Four soft rollers carry and drive a pool cleaner. This part is the core of one: it takes torque from a toothed wheel at its outer end and passes it to a sponge. Distances run along the axle from the cleaner's middle, in mm.

- It turns at 38.5 rpm on a fixed 12 mm stainless axle, under water, unlubricated.
- A thrust washer, 24 across, has its face at 1.25.
- The wheel's face is at 186. Its spigot, 71 across, reaches 10 inward, with four keys 10 wide and 6 long, out to radius 38. The wheel has its own bearing on the axle.
- Sponge: 116 outside, from 12 to 170, at least 18 thick.
- Inside: room for 0.35 litres of foam float with a 36 bore.
- Torque: 4.4 N m, 8.7 at peak.
- It must flood and drain.
- 16,000 a year.

Acetal runs on wet stainless steel without grease, so the tube can be its own bearing. The hub's bore is 12.3 mm at the nose and widens with the mould's draft to 12.9 over 28 mm of length; the wheel guides the other end.

The sponge's thickness limits the tube to about 40 mm radius. I take 38 at the mouth, with a 2.5 mm wall. The mould's draft narrows it by nearly 2 mm toward the closed end, which helps the sponge slide on from there. Eight V-ridges along the tube, 1.8 mm high rising to 2.8, bite into the sponge and turn it.

Four notches in the mouth take the wheel's keys. At 8.7 N m each key carries 8.7/0.037/4 = 59 N on about 15 mm² of wall, or 4 MPa.

The space inside holds 0.4 litres of foam. Four 12 mm holes in the end wall let water in and out, and four ribs brace that wall to the hub. The nose leaves 0.35 mm to the washer.

The part in FreeCAD (millimetres):

```python
"""Roller tube."""

import math
import FreeCAD as App
import Part
from FreeCAD import Vector

WALL = 3
PIN_DRAFT = 0.6  # bores, posts and ribs
SHUT_DRAFT = 3  # where the halves of a mould slide shut on each other
RUN_FIT = 0.3
AXLE_D = 12
TUBE_R, TUBE_WALL, TUBE_Y = 38, 2.5, (1.6, 10, 30)  # mouth; hub's nose, end wall, hub's end
FLOOD_R, FLOOD_D = 22, 12  # holes in the tube's end wall
RIDGES, RIDGE_H = 8, (1.8, 2.8)  # they drive the sponge
KEY_W, KEY_H, KEYS, KEY_ANGLE = 10, 6, 4, 45
HUB_R = 8.5
CHASSIS_Y = 186
Z = Vector(0, 0, 1)


def tan(a):
    return math.tan(math.radians(a))


def polar(r, a, z=0):
    return Vector(r * math.cos(math.radians(a)), r * math.sin(math.radians(a)), z)


def profile(*points):
    """A half section of (radius, z), to be revolved about z."""
    points = [Vector(r, 0, z) for r, z in points]
    return Part.Face(Part.makePolygon(points + points[:1]))


def rib(a, b, t, z, draft=PIN_DRAFT):
    """A rib from a to b that is t thick at z[0] and narrows by the draft to z[1]."""
    along = (b - a).normalize()
    across = Z.cross(along)
    outlines = []
    for height, inset in ((z[0], 0), (z[1], abs(z[1] - z[0]) * tan(draft))):
        start = a + along * inset + Z * height
        stop = b - along * inset + Z * height
        side = across * (t / 2 - inset)
        outlines.append(Part.makePolygon([start - side, stop - side, stop + side, start + side, start - side]))
    return Part.makeLoft(outlines, True, True)


def tube_r(y):
    return TUBE_R - (CHASSIS_Y - y) * tan(PIN_DRAFT)


def key_ways():
    z = (CHASSIS_Y, CHASSIS_Y - KEY_H - 0.3)
    return [rib(polar(TUBE_R - 8, a), polar(TUBE_R + 4, a), KEY_W + 0.5, z, SHUT_DRAFT) for a in range(KEY_ANGLE, 360, 360 // KEYS)]


def ridge():
    """A V-ridge along the tube, on +x."""
    ends = [(tube_r(y) - 1, h + 1, y) for y, h in zip((TUBE_Y[1], CHASSIS_Y), RIDGE_H)]
    outlines = [Part.makePolygon([Vector(r, -h, y), Vector(r + h, 0, y), Vector(r, h, y), Vector(r, -h, y)]) for r, h, y in ends]
    return Part.makeLoft(outlines, True, True)


nose, end, back = TUBE_Y
bore = (AXLE_D + RUN_FIT) / 2
outside = [(bore, nose), (HUB_R + 0.5, nose), (HUB_R + 0.6, end), (tube_r(end), end), (TUBE_R, CHASSIS_Y)]
inside = [(TUBE_R - TUBE_WALL, CHASSIS_Y), (tube_r(end) - TUBE_WALL, end + WALL), (HUB_R + 0.6, end + WALL), (HUB_R + 0.4, back), (bore + 0.3, back)]
tube = profile(*outside, *inside).revolve(Vector(0, 0, 0), Z, 360)

ribs = [rib(polar(HUB_R - 0.5, a), polar(tube_r(end) - 1.5, a), 1.7, (end + 1, back - 4)) for a in range(KEY_ANGLE, 360, 360 // KEYS)]
ridges = [ridge().rotated(Vector(0, 0, 0), Z, KEY_ANGLE / 2 + i * 360 / RIDGES) for i in range(RIDGES)]
tube = tube.fuse(ribs + ridges).removeSplitter()

# it floods and drains
holes = [Part.makeCylinder(FLOOD_D / 2, WALL + 2, polar(FLOOD_R, i * 360 / KEYS, end - 1)) for i in range(KEYS)]
tube = tube.cut(holes + key_ways()).removeSplitter()

result = tube
Part.show(result)
```
